This is the seat in a cart's chassis that a complete drive wheel unit bolts up against. The tyre pushes up with as much as 78 kN.

Take the wheel's centre as datum, x along the axle and y along the cart. The seat's underside is 240 mm above it. The unit's flat top measures 300 x 400 mm and has M20 threads, 25 mm deep, at x = ±65, y = ±150. Two 16 mm dowels stand 20 mm out of it at x = 0, y = ±110. M20 x 45 screws come from above.

Cross walls of the chassis face the pad at y = -234 and y = 324. Two ribs, 12 thick and 57 high, will be welded on top between those walls, near x = -125 and 110. Keep within 180 mm of the datum in x. The unit must come off for repair and return to the same place. Sixty a year.

The pad bridges the two chassis walls, so its length is the full 558 mm between them. A width of 320 covers the unit's 300 mm top with a little to spare.

Treated as simply supported, with the load spread over 400 mm, it bends at about 6.8 kN m. A bare 25 mm plate would see 204 MPa. With the two ribs on top, the plate's lower face sees about 46 MPa and the ribs' free edges about 157 MPa, so S355 suits. At 25 mm thick it also leaves 20 mm of each M20 x 45 screw in the unit's thread.

The outline is laser cut. The four 22 mm screw holes have clearance, because the dowels do the locating, in holes of 16.05 mm that let the unit slide on and off. All six are made in a jig after the chassis is welded, so welding can't pull the pattern out of place.

CAD program (build123d, mm):

```python
"""Wheel pad. x and y are measured from the wheel's centre; z = 0 is the pad's underside, 240 above that centre."""

from functools import cache
from build123d import *

WEB_T = 12
HEAVY_T = 25
FRONT_Y = -1340
BAY_Y = 770
WHEEL_PAD_X = (530, 850)
WHEEL_PAD_Y = (FRONT_Y + WEB_T / 2, -BAY_Y - WEB_T / 2)
DRIVE_X = 690
DRIVE_Y = -1100
BRACKET_BOLTS = [(x, y) for x in (-65, 65) for y in (-150, 150)]
BRACKET_DOWELS, DOWEL_D = [(0, -110), (0, 110)], 16
DOWEL_SLIP = DOWEL_D + 0.05
CLEARANCE = {3: 3.4, 4: 4.5, 5: 5.5, 6: 6.6, 8: 9, 10: 11, 12: 13.5, 16: 17.5, 20: 22}  # ISO 273


def patch(x0, x1, y0, y1, r=0, mode=Mode.ADD):
    """A rectangle between these edges, in the open sketch."""
    with Locations(((x0 + x1) / 2, (y0 + y1) / 2)):
        if r:
            RectangleRounded(abs(x1 - x0), abs(y1 - y0), r, mode=mode)
        else:
            Rectangle(abs(x1 - x0), abs(y1 - y0), mode=mode)


def holes(d, points):
    with Locations(*points):
        Hole(d / 2)


@cache
def make_wheel_pad():
    with BuildPart() as pad:
        with BuildSketch():
            patch(WHEEL_PAD_X[0] - DRIVE_X, WHEEL_PAD_X[1] - DRIVE_X, WHEEL_PAD_Y[0] - DRIVE_Y, WHEEL_PAD_Y[1] - DRIVE_Y)
        extrude(amount=HEAVY_T)
        holes(CLEARANCE[20], BRACKET_BOLTS)
        holes(DOWEL_SLIP, BRACKET_DOWELS)
    return pad.part


result = make_wheel_pad()
```
